An electric motor hangs its 8 mm shaft downward through a deck, with a belt pulley on it. The belt would bend the free shaft, so its lower end needs support.

Measure from the shaft's axis, and from the level of the post ends named below:
- A 608 bearing (8 × 22 × 7 mm) sits on the shaft with its upper face at that level. The pulley begins 2 mm above it.
- Four posts with M4 threads come down from the deck, at 32 mm to each side and 26.5 mm fore and aft.
- The belt pulls with up to 450 N, about midway between the motor and this bearing, so about 225 N arrive here.
- The shaft's true position may differ from the posts' by 0.2 mm.
- The motor warms the part, and the bearing must not drop out if its fit loosens.

Forty a year.

What decides the shape is the bearing that must not fall. I put its seat in from above, 7 mm deep, and leave a 1 mm shoulder with an 18 mm hole below it. If the aluminium grows and the press fit eases, the bearing still lies on the shoulder, and the pulley 2 mm above keeps it from climbing out.

The part is milled from 7075 plate. A round boss, 33 mm across beside the arms and 29 mm below them, leaves at least a 3.5 mm wall round the bearing. Four arms, 10 mm wide and 4 mm thick, run straight to the posts and lie flush with the boss's top, which is the level of the post ends. The boss is 8 mm high, just enough for bearing and shoulder.

The screw holes are 4.5 mm for M4. That gives 0.25 mm each way: the bearing finds the shaft first, and the screws are tightened afterwards, so the shaft isn't forced sideways.

The part in FreeCAD (millimetres):

```python
"""Motor steady. Carries the motor shaft's end in a bearing that lies between its shoulder and the pulley. It finds its place on the shaft before its screws are tightened. The shaft's axis is z, and z = 0 is the boss's underside, 8 mm below the level of the post ends."""

import math
import FreeCAD as App
import Part
from FreeCAD import Vector

CLEAR = {2: 2.4, 2.5: 2.9, 3: 3.4, 4: 4.5, 5: 5.5, 6: 6.6}
LEAD_IN = 0.4
B608 = (8, 22, 7)
TIGHT = 0.01
STEADY_BORE = round(B608[1] - TIGHT, 2)
MOTOR_BARS = (-135, -82)
MOTOR_Y = -108.5
STEADY_Z, STEADY_X, STEADY_ARM = (408, 416), 32, (10, 4)  # the plate with the motor shaft's outer bearing
DOWN = Vector(0, 0, -1)
BOTH = (-1, 1)


def hole(top, d, depth):
    return Part.makeCylinder(d / 2, depth, top, DOWN)


def seat(top, d, depth):
    """A bore that takes a fit, with its lead-in."""
    return hole(top, d, depth).fuse(Part.makeCone(d / 2 + LEAD_IN, d / 2, LEAD_IN, top, DOWN))


STEADY_POSTS = [(side * STEADY_X, y) for y in MOTOR_BARS for side in BOTH]

height, (width, thick) = STEADY_Z[1] - STEADY_Z[0], STEADY_ARM
ends = [(x, y - MOTOR_Y) for x, y in STEADY_POSTS]

# one flank of an arm that lies along x, from the disc to the arm's end
disc, fillet = 16.5, 4.5
offset = width / 2 + fillet
centre = Vector(math.sqrt((disc + fillet) ** 2 - offset ** 2), offset, 0)
on_disc = centre * (disc / (disc + fillet))
on_arm = Vector(centre.x, width / 2, 0)
middle = centre + (on_disc + on_arm - centre * 2).normalize() * fillet
reach = math.hypot(*ends[0])
flank = [on_disc, middle, on_arm, Vector(reach, width / 2, 0)]
outline = [Vector(p.x, -p.y, 0) for p in flank] + [Vector(reach + width / 2, 0, 0)] + flank[::-1]

# the arms, anticlockwise
arms = []
for angle in sorted(math.degrees(math.atan2(y, x)) for x, y in ends):
    turn = App.Rotation(Vector(0, 0, 1), angle)
    arms.append([turn.multVec(p) for p in outline])

edges = []
for arm, following in zip(arms, arms[1:] + arms[:1]):
    a, b, c, d, tip, e, f, g, h = arm
    start = following[0]
    edges += [
        Part.Arc(a, b, c).toShape(),
        Part.LineSegment(c, d).toShape(),
        Part.Arc(d, tip, e).toShape(),
        Part.LineSegment(e, f).toShape(),
        Part.Arc(f, g, h).toShape(),
        Part.Arc(h, (h + start).normalize() * disc, start).toShape(),  # the disc's rim up to the next arm
    ]

plan = Part.Face(Part.Wire(edges))
plan.translate(Vector(0, 0, height - thick))
steady = plan.extrude(Vector(0, 0, thick))
steady = steady.fuse(Part.makeCylinder(14.5, height)).removeSplitter()

top = Vector(0, 0, height)
steady = steady.cut(seat(top, STEADY_BORE, B608[2]))
steady = steady.cut(hole(top, 18, height))
for x, y in ends:
    steady = steady.cut(hole(Vector(x, y, height), CLEAR[4], thick))

result = steady.removeSplitter()
Part.show(result)
```
